A server drive's circuit board hangs in a cast case that is open below. This part closes the case, clamps the board and earths it.

Datum, mm: x from the centreline, y from the plug end, z up from the underside.

- Case: 69.85 × 100.2, corner radius 4, wall 1.4, lower edge z 1.6.
- Four case bosses reach z 0 at x ±30.86, y 14 and 90.6; each is 4.6 wide and runs out to the side. Nothing may stand below them.
- Board underside z 4.4, with bare earth rings round eight holes: x/y ±30/7.2, ±18.75/42.8, ±18.75/71.1, ±18.75/94.8.
- M2 thread-forming screws come down through these holes, tips at z 1.4.
- Plug: 43.8 wide, centred x −4.8, y 0.3 to 7.1, down to z 0.2.
- A 7 × 7 × 0.1 label at 0/61.8 must lie below the surface.
- Yearly need: 100,000.

Eight posts have to meet the board at one height and take screws, so the cover is an A380 die casting with the posts in one piece. They are faced to z 4.4 after casting. That leaves bare metal on the earth rings while the rest is painted.

The plate is 1.2 mm thick, from z 0.2 to 1.4. It stays behind the case's bosses and stops 0.2 mm short of the case's edge, so the screws clamp the board and not the rim. A lip 1.4 mm high stands inside the case wall with 0.2 mm play, which centres the cover and laps the seam.

Each post has a 1.8 mm hole, 3.5 mm deep: 3 mm for the screw and 0.5 mm spare below its tip. At y 42.8 the panel leaves only 0.5 mm of metal below the holes, and a common 118° drill point, 0.54 mm long, would break through. So all eight holes are finished with a flat-ended drill, which keeps that 0.5 mm whole. Cut-outs clear the bosses by 0.5 mm and the plug by 0.7 mm at each end. A panel 0.2 mm deep keeps the label off whatever the drive slides over.

The part in FreeCAD (millimetres):

```python
"""Drive cover. With stock, as it is cast. Its posts are faced bare, and earth it on the board's rings."""

import FreeCAD as App
import Part
from FreeCAD import Vector
import math

DRIVE_W = 69.85
DRIVE_L = 100.2
DRIVE_R = 4
MOUNT_X = 61.72 / 2
MOUNT_YS = (14, 90.6)
MOUNTS = [(side * MOUNT_X, y) for side in (-1, 1) for y in MOUNT_YS]
CUTOUT_R = 2.8
COVER_Z, COVER_TOP, COVER_INSET, PANEL_DEPTH = 0.2, 1.4, 0.4, 0.2  # on the thickest board the cover still lies behind the mounting bosses
PANEL_W, PANEL_YS, PANEL_R = 55, (17, 67.2), 2.5
APRON_W, APRON_Y, APRON_R = 49.8, 12, 5.5
NOTCH_W, NOTCH_Y, PRY_X, PRY_R = 45.2, 7.7, -18.4, 0.7
CASE_WALL = 1.4
LIP_H = 1.4
INNER_DRAFT = 3
FIN_PITCH = 3.75
DRAM_Y, FLASH_YS = 42.8, (59.2, 83)
POSTS = [(side * n * FIN_PITCH, y) for side in (-1, 1) for n, y in ((8, 7.2), (5, DRAM_Y), (5, sum(FLASH_YS) / 2), (5, 94.8))]  # case screws
POST_R = 2.4
POST_DRILL = 3.5
M2_PILOT = 1.8
BOARD_Z = 4.4
PLUG_X = -4.8
UP = Vector(0, 0, 1)


def cone(centre, radius, height, taper, start=0, sweep=360):
    """A tapered post, or a sector of one from a start angle."""
    top_radius = radius - height * math.tan(math.radians(taper))
    out = Vector(math.cos(math.radians(start)), math.sin(math.radians(start)), 0)
    top = centre + UP * height
    profile = Part.makePolygon([centre, top, top + out * top_radius, centre + out * radius, centre])
    return Part.Face(profile).revolve(centre, UP, sweep)


def bar(a, b, run, height, taper):
    """A bar as wide as the line from a to b, with tapered sides."""
    side = (b - a).normalize() * (height * math.tan(math.radians(taper)))
    rise = UP * height
    return Part.Face(Part.makePolygon([a, b, b - side + rise, a + side + rise, a])).extrude(run)


def patch(xs, ys, radius, z, height, taper):
    """A rounded rectangle between two limits on each axis, raised from z with a taper."""
    (x0, x1), (y0, y1) = xs, ys
    left, right, front, back = x0 + radius, x1 - radius, y0 + radius, y1 - radius
    body = bar(Vector(x0, front, z), Vector(x1, front, z), Vector(0, back - front, 0), height, taper)
    parts = [bar(Vector(left, y0, z), Vector(left, y1, z), Vector(right - left, 0, 0), height, taper)]
    for x, y, start in ((right, back, 0), (left, back, 90), (left, front, 180), (right, front, 270)):
        parts.append(cone(Vector(x, y, z), radius, height, taper, start, 90))
    return body.multiFuse(parts).removeSplitter()


def outline(inset, height, taper):
    """The drive's outline, drawn in by an inset."""
    return patch(
        (inset - DRIVE_W / 2, DRIVE_W / 2 - inset),
        (inset, DRIVE_L - inset),
        DRIVE_R + COVER_INSET - inset,
        COVER_TOP,
        height,
        taper,
    )


def mount_pads(radius, height, taper):
    """From each mounting hole out past the side."""
    pads = []
    for x, y in MOUNTS:
        pads.append(cone(Vector(x, y, COVER_TOP), radius, height, taper, math.copysign(90, x), 180))
        a, b = Vector(x, y - radius, COVER_TOP), Vector(x, y + radius, COVER_TOP)
        pads.append(bar(a, b, Vector(math.copysign(2 * radius, x), 0, 0), height, taper))
    return pads


stock = 0

# drawn upwards, then mirrored to narrow towards the outside
cover = outline(COVER_INSET, COVER_TOP - COVER_Z, INNER_DRAFT).mirror(Vector(0, 0, COVER_TOP), UP)
cover = cover.makeFillet(0.4, [edge for edge in cover.Edges if edge.BoundBox.ZMax < COVER_Z + 0.1])

# a lip sets it in the body and laps the seam
lip_inset = CASE_WALL + 0.2
lip = outline(lip_inset, LIP_H, INNER_DRAFT)
lip = lip.cut(outline(lip_inset + 1.2, LIP_H, -INNER_DRAFT))
cover = cover.fuse(lip)

posts = [cone(Vector(x, y, COVER_TOP), POST_R, BOARD_Z + stock - COVER_TOP, INNER_DRAFT) for x, y in POSTS]
cover = cover.multiFuse(posts).removeSplitter()

for xs, ys, radius in (
    ((-PANEL_W / 2, PANEL_W / 2), PANEL_YS, PANEL_R),
    ((PLUG_X - APRON_W / 2, PLUG_X + APRON_W / 2), (-APRON_Y, APRON_Y), APRON_R),
):
    cover = cover.cut(patch(xs, ys, radius, COVER_Z, PANEL_DEPTH, 45))

cut_h = LIP_H + 0.1
notch = patch(
    (PLUG_X - NOTCH_W / 2, PLUG_X + NOTCH_W / 2), (-NOTCH_Y, NOTCH_Y), 1.2, COVER_TOP, cut_h, -INNER_DRAFT
)
pry = cone(Vector(PRY_X, DRIVE_L - COVER_INSET - 0.2, COVER_TOP), PRY_R, cut_h, -INNER_DRAFT, 90)
for cutout in [notch] + mount_pads(CUTOUT_R, cut_h, -INNER_DRAFT) + [pry]:
    cover = cover.cut(cutout)
    cover = cover.cut(cutout.mirror(Vector(0, 0, COVER_TOP), UP))

if not stock:  # flat-ended holes: a common drill's point would break through into the panel
    for x, y in POSTS:
        cover = cover.cut(Part.makeCylinder(M2_PILOT / 2, POST_DRILL, Vector(x, y, BOARD_Z - POST_DRILL)))

result = cover.removeSplitter()
Part.show(result)
```
